The driving camera of a pipe crawler needs a watertight housing that also carries a second camera on top. Datum: the camera's axis, and the middle of the bar that bears the housing.

- Camera: 12 in diameter, 14 long, looking forward through a glass 16 x 2 on an O-ring 13 x 1.5. A screwed ring, M18 x 1, presses the glass home.
- Bar: slot 24.1 wide and 18 long, with its floor 11 below the axis and its cheeks up to 6 above it. Fixed from below by two M4 screws, 16 apart across the bar's middle.
- Second camera's post: spigot 10 x 7, axis 6 ahead of the bar's middle. It is turned to aim, then locked. Load 7 N.
- Two leads with moulded elbows, one on top and one on the right as seen from the front: spigot 6, O-ring 6 x 1.5, two M3 screws 15 apart.
- Each lead ends in a plug 4.5 x 8, and must be changeable without disturbing the camera.
- Room behind: 35 from the bar's middle.
- IP68, knocks from the front.
- 200 a year.

With bores from five sides and seals on four of them, I mill the housing from solid 6061: 24 wide for the slot, 22 high and 84 long.

From the front, stepped bores take the ring's thread, a 16.1 pilot that centres glass and O-ring, and the camera. From the back, a room 11 across and 29 deep holds the two plugs side by side, 9.3 wide. It is closed by an M12 cap on an O-ring. Both elbow ports open into this room, so a lead is unplugged there and the camera stays in place behind its sealed glass.

A narrow way of 8 mm joins camera and room. It leaves the camera's back open to the room, so the head must be clean and dry before the cap comes off. The post's bore and the two M4 threads for the bar sit beside the way, where there is metal to spare. The way runs 1.5 below the axis, which leaves 1.5 mm under the post's bore. That bore is blind, so the post needs no seal; an M3 set screw from the side locks it.

The wall is thinnest under the cap's O-ring recess, about 1 mm.

The model, in build123d:

```python
"""Camera head. Sealed housing of the driving camera, whose axis is y. The front is -y, and the bar's middle lies at y = -17. The camera's tails go back through the way, and those of the elbows down their ports;
they are plugged together at the open back, and pushed into the room. So a lead is changed without touching the camera."""

from build123d import *

PITCH = {3: 0.5, 4: 0.7, 5: 0.8, 6: 1}
THREAD_DEPTH = {3: 6.5, 4: 8, 6: 11.5}  # of a blind hole
LEAD_IN = 0.3
CORD_ROOM = 1.15
STUD_PLAY = 0.2
STUD_SEAL = 3.8
BAR_Y = -17
HEAD_SCREW_X = 8
HEAD_W = 24
HEAD_H = 22
HEAD_Y = (-70, 14)
HEAD_EDGE = 1
HEAD_THREAD_D = 18
HEAD_THREAD_L = 6
HEAD_CORE_L = 7.5
HEAD_SEAT = 11
HEAD_GLASS_D = 16
HEAD_WAY_D = 8
HEAD_WAY_Z = -1.5
HEAD_PILOT_D = HEAD_GLASS_D + 0.1  # centres O-ring and glass
MODULE_D, MODULE_L = 12, 14  # the driving camera
HEAD_ROOM_D, HEAD_ROOM_L, HEAD_ROOM_Z, HEAD_CAP_D, HEAD_CAP_THREAD = 11, 29, -2, 12, 7  # room for the leads' plugs, behind a cap M12 x 1
ELBOW_D = 6
ELBOW_SCREWS = [(0, -7.5), (0, 7.5)]
TOP_ELBOW_Y, SIDE_ELBOW_Y = 4, -1
POST_Y = -23
SPIGOT_D = 10
SPIGOT_L = 7
POST_SCREW_Z = -3.5
X, Y, Z = Vector(1, 0, 0), Vector(0, 1, 0), Vector(0, 0, 1)
SIDES = (-1, 1)
DOWN = (Align.CENTER, Align.CENTER, Align.MAX)


def facing(point, way=Z, x_dir=None):
    """A place whose z points along way; its x points up where it can."""
    return Location(Plane(point, x_dir or (X if abs(way.Z) > 0.9 else Z), way))


def on(points, way=Z):
    return Locations(*[facing(p, way) for p in points])


def block(x, y, z, mode=Mode.ADD):
    with Locations((x[0], y[0], z[0])):
        Box(x[1] - x[0], y[1] - y[0], z[1] - z[0], align=Align.MIN, mode=mode)


def bore(d, depth, lead_in=0):
    Cylinder(d / 2, depth, align=DOWN, mode=Mode.SUBTRACT)
    if lead_in:
        Cone(d / 2, d / 2 + lead_in, lead_in, align=DOWN, mode=Mode.SUBTRACT)


def tapped(d, deeper=0):
    """A blind thread; its core is drilled two pitches further."""
    bore(d, THREAD_DEPTH[d] + deeper)
    bore(d - PITCH[d], THREAD_DEPTH[d] + deeper + 2 * PITCH[d])


def recess(d):
    """For an O-ring of that bore, which the flange of a fitting squeezes."""
    bore(d + STUD_SEAL, CORD_ROOM)


HEAD_PORTS = [facing((0, TOP_ELBOW_Y, HEAD_H / 2), Z, (Y - X).normalized()), facing((HEAD_W / 2, SIDE_ELBOW_Y, 0), X, Y)]
HEAD_BACK = facing((0, HEAD_Y[1], HEAD_ROOM_Z), Y)

front, back = HEAD_Y
with BuildPart() as head:
    block((-HEAD_W / 2, HEAD_W / 2), HEAD_Y, (-HEAD_H / 2, HEAD_H / 2))
    chamfer(head.edges().group_by(Axis.Z)[-1], HEAD_EDGE)
    with on([(0, front, 0)], -Y):
        bore(HEAD_THREAD_D, HEAD_THREAD_L)
        bore(HEAD_THREAD_D - 1, HEAD_CORE_L)
        bore(HEAD_PILOT_D, HEAD_SEAT)
        bore(MODULE_D + 0.1, HEAD_SEAT + MODULE_L)
    with on([(0, front, HEAD_WAY_Z)], -Y):
        bore(HEAD_WAY_D, back - front - HEAD_ROOM_L)
    with Locations(HEAD_BACK):
        bore(HEAD_ROOM_D, HEAD_ROOM_L)
        bore(HEAD_CAP_D, HEAD_CAP_THREAD)
        recess(HEAD_CAP_D)
    with on([(0, POST_Y, HEAD_H / 2)]):
        bore(SPIGOT_D, SPIGOT_L, LEAD_IN)
    with on([(HEAD_W / 2, POST_Y, HEAD_H / 2 + POST_SCREW_Z)], X):
        bore(3, HEAD_W / 2)
    with Locations(*HEAD_PORTS):
        bore(ELBOW_D + STUD_PLAY, HEAD_W / 2)
        recess(ELBOW_D)
        with Locations(*ELBOW_SCREWS):
            tapped(3, deeper=-1)
    with on([(s * HEAD_SCREW_X, BAR_Y, -HEAD_H / 2) for s in SIDES], -Z):
        tapped(4)

result = head.part
```
